We need the rear door of a checkweigher's electrical column. It has no hinges: one person unlocks it, lifts it off and stands it aside.

All places are measured from the middle of the opening, which is 330 mm wide and 970 high. Round it the rear wall has a lip 17.7 high. A foam gasket on the door, 6 thick and 18 wide, meets this lip along a rectangle of 357 × 997. The locked door's outer face is 23 from the wall.

Two pegs of 7.94 diameter stand on the wall at ±178, 517 up, and carry the door while it is unlocked. Six quarter-turn locks at ±143, at heights −435, 0 and 435, pull it onto the gasket with cams that grip behind the wall. Each needs a 22.5 hole with flats 20.2 apart.

Hose jets hit the door daily, and the column must stay IP65. 300 a year.

Because the door is lifted off by hand, it is made of thin sheet: 1.52 mm 304 stainless. Its face weighs 382 × 1060 × 1.52 mm³ × 7.9 g/cm³ = 4.9 kg, and 3 mm sheet would double that.

Thin sheet alone would bow between locks that are 435 mm apart, and the foam would seal unevenly. Flanges 15 mm deep on all four sides stiffen it. They also reach 10 mm past the lip's edge, so a jet from the side doesn't strike the foam directly.

The width of 382 lets the gasket lie flat inside the bends. The height of 1060 makes room above the gasket for the peg holes, so these lie outside the seal. At 8.4 mm they slip easily over the pegs. The locks' flatted holes keep their housings from turning.

The tray is laser-cut and bent, and its corners are then welded shut. The flanges' edges are broken by 0.3 mm for the hands that lift it.

The part in CadQuery (millimetres):

```python
"""Door. A tray whose outer face is x = 0; its corners are welded shut, and drawn open as bent"""

import cadquery as cq

SIDES = (1, -1)
THIN = 1.52
BRUSHED_EDGE = 0.3  # brushed off the cut edges that a hand meets
DEVICE_HOLE = 22.5
DOOR_W = 382
DOOR_H = 1060
DOOR_DEEP = 15
PEG_HOLE = 8.4
PEG_INSET = 13
PEGS = [(side * (DOOR_W / 2 - PEG_INSET), DOOR_H / 2 - PEG_INSET) for side in SIDES]
LOCKS = [(side * 143, z) for side in SIDES for z in (-435, 0, 435)]
LOCK_FLATS = 20


def flatted(plane, diameter, flats, centres, depth):
    """Circles with four flats, extruded by depth."""
    squares = cq.Workplane(plane).pushPoints(centres).rect(flats, flats).extrude(depth)
    return cq.Workplane(plane).pushPoints(centres).circle(diameter / 2).extrude(depth).intersect(squares)


def folded(plane, half_width, half_length):
    """A sheet bent into a channel that opens towards -x."""
    return (
        cq.Workplane(plane)
        .moveTo(-DOOR_DEEP, -half_width)
        .hLineTo(-bend)
        .tangentArcPoint((0, bend - half_width), relative=False)
        .vLineTo(half_width - bend)
        .tangentArcPoint((-bend, half_width), relative=False)
        .hLineTo(-DOOR_DEEP)
        .vLineTo(half_width - THIN)
        .hLineTo(-bend)
        .tangentArcPoint((-THIN, half_width - bend), relative=False)
        .vLineTo(bend - half_width)
        .tangentArcPoint((-bend, THIN - half_width), relative=False)
        .hLineTo(-DOOR_DEEP)
        .close()
        .extrude(half_length, both=True)
    )


y, z = DOOR_W / 2, DOOR_H / 2
bend, corner_gap = 2 * THIN, THIN + 0.2
flange_x = -(DOOR_DEEP + bend) / 2

door = folded("XY", y, z - bend).union(folded("XZ", z, y - bend))
for side in SIDES:
    door = door.union(
        cq.Workplane(origin=(flange_x, side * (y - THIN / 2), 0))
        .box(DOOR_DEEP - bend, THIN, 2 * (z - corner_gap))
    )
    door = door.union(
        cq.Workplane(origin=(flange_x, 0, side * (z - THIN / 2)))
        .box(DOOR_DEEP - bend, 2 * (y - corner_gap), THIN)
    )

# the flanges, by which it is lifted
door = (
    door.edges()
    .filter(lambda e: e.Center().x < -bend - THIN and e.Length() > 2 * THIN)
    .chamfer(BRUSHED_EDGE)
)

door = door.cut(cq.Workplane("YZ").pushPoints(PEGS).circle(PEG_HOLE / 2).extrude(-THIN))
# the usual cut-out of quarter-turn locks; its flats keep the housing from turning
door = door.cut(flatted("YZ", DEVICE_HOLE, LOCK_FLATS + 0.2, LOCKS, -THIN))

result = door
```
